- A well in which a dosing needle is rinsed inside and out: solvent pumped through the needle must rise round it, then drain away by itself within about a minute.
- Needle: 4.4 mm thick, vertical. Datum: the top of the shuttle that carries the well. At its lowest the tip is 15 mm above the datum, and at least 120 mm of the needle should be wetted.
- Seat in the shuttle: a bore of 17.92 mm, 8 mm deep, with a 7 mm hole on through to a drip trough.
- A fixed deck passes 177 mm above the datum.
- The pump's syringe holds 25 ml.
- Organic solvents; the needle must not be scratched.
- One per machine, 25 a year.

Draining needs no valve if the floor simply leaks more slowly than the pump fills. The well is a length of 18 mm acetal rod, sawn and drilled from both ends: a 12 mm bore from above and a 1.2 mm bleed from below. Acetal withstands common solvents and is softer than the needle.

The bore leaves 3.8 mm round the needle. Filling the gap over 125 mm takes 98 mm² × 125 mm = 12.2 ml, and the room below the tip 1.4 ml more: 13.6 ml, just over half a syringe. Full, the bleed passes about 1.3 ml/s (1.1 mm² × 1.7 m/s × 0.7), and it leaks during filling too, about 1 ml/s on average, so the pump must be a good deal faster than that. At 2.5 ml/s the well is full after about 13.6 / (2.5 − 1) = 9 s, which takes 23 ml, within one syringe; the well then empties in some 20 s. Both the leak and this time are to be tested.

It stands 140 mm above the shuttle, well below the deck. The drill's cone leads the last drops to the bleed, and the mouth widens to 15 mm to catch a needle that is off centre. Extruded rod comes some tenths of a millimetre over size, so its lowest 10 mm are turned to 18.00 mm; that is 0.08 mm over the seat, and presses in.

CAD program (build123d, mm):

```python
"""Wash well. The shuttle's top, the brief's datum, lies at z = 30."""

import math
from build123d import *

WELL_D = 18
WELL_BORE = 12
WELL_BLEED = 1.2
WELL_Z = (22, 170)
WELL_FLOOR = 34
DRILL_CONE = 0.6  # depth to radius
RIGHT = (1, 0, 0)
FRONT = (0, -1, 0)
UP = (0, 0, 1)
CUT = Mode.SUBTRACT
SKETCH_PLANE = {"x": (Plane.YZ, 1), "y": (Plane.XZ, -1), "z": (Plane.XY, 1)}


def rounded_path(points, closed):
    """The lines and arcs through corners, each a point and its radius."""
    runs = []
    for k, (corner, radius) in enumerate(points):
        if radius and (closed or 0 < k < len(points) - 1):
            back, on = ((points[j % len(points)][0] - corner).normalized() for j in (k - 1, k + 1))
            half = math.radians(back.get_angle(on)) / 2
            reach = radius / math.tan(half)
            runs.append((corner + back * reach, corner + (back + on).normalized() * (radius / math.sin(half) - radius), corner + on * reach))
        else:
            runs.append((corner,))
    edges = []
    for run, following in zip(runs, runs[1:] + runs[:1] if closed else runs[1:]):
        if len(run) == 3:
            edges.append(Edge.make_three_point_arc(*run))
        if (following[0] - run[-1]).length > 1e-5:
            edges.append(Edge.make_line(run[-1], following[0]))
    return Wire(edges)


def profile(plane, corners):
    """A sketch through corners (u, v), or (u, v, radius) where they are rounded."""
    with BuildSketch(plane) as sketch:
        add(Face(rounded_path([(Vector(c[0], c[1]), c[2] if len(c) > 2 else 0) for c in corners], True)))
    return sketch.sketch


def rod(diameter, low, high, at=((0, 0),), axis="z", mode=Mode.ADD):
    """Cylinders along an axis, at points of the plane across it."""
    plane, sense = SKETCH_PLANE[axis]
    with BuildSketch(plane.offset(sense * low)) as sketch:
        with Locations(*at):
            Circle(diameter / 2)
    extrude(sketch.sketch, amount=high - low, dir=plane.z_dir * sense, mode=mode)


def bore(diameter, low, high, at=((0, 0),), axis="z"):
    rod(diameter, low, high, at, axis, CUT)


def turned(corners, mode=Mode.ADD, at=(0, 0)):
    """Revolves a half section (radius, z) about an upright axis."""
    revolve(profile(Plane(origin=(*at, 0), x_dir=RIGHT, z_dir=FRONT), corners), Axis((*at, 0), UP), mode=mode)


def lead_in(diameter, z, way, at=(0, 0), size=0.5):
    """Chamfers the mouth of a bore that opens upward (way 1) or downward (-1)."""
    turned([(0, z), (diameter / 2 + size, z), (diameter / 2 - size, z - 2 * way * size), (0, z - 2 * way * size)], CUT, at)


with BuildPart() as well:
    rod(WELL_D, *WELL_Z)
    turned([(0, WELL_FLOOR - DRILL_CONE * WELL_BORE / 2), (WELL_BORE / 2, WELL_FLOOR), (WELL_BORE / 2, WELL_Z[1]), (0, WELL_Z[1])], CUT)
    bore(WELL_BLEED, WELL_Z[0], WELL_FLOOR)
    lead_in(WELL_BORE, WELL_Z[1], 1, size=1.5)

result = well.part
```
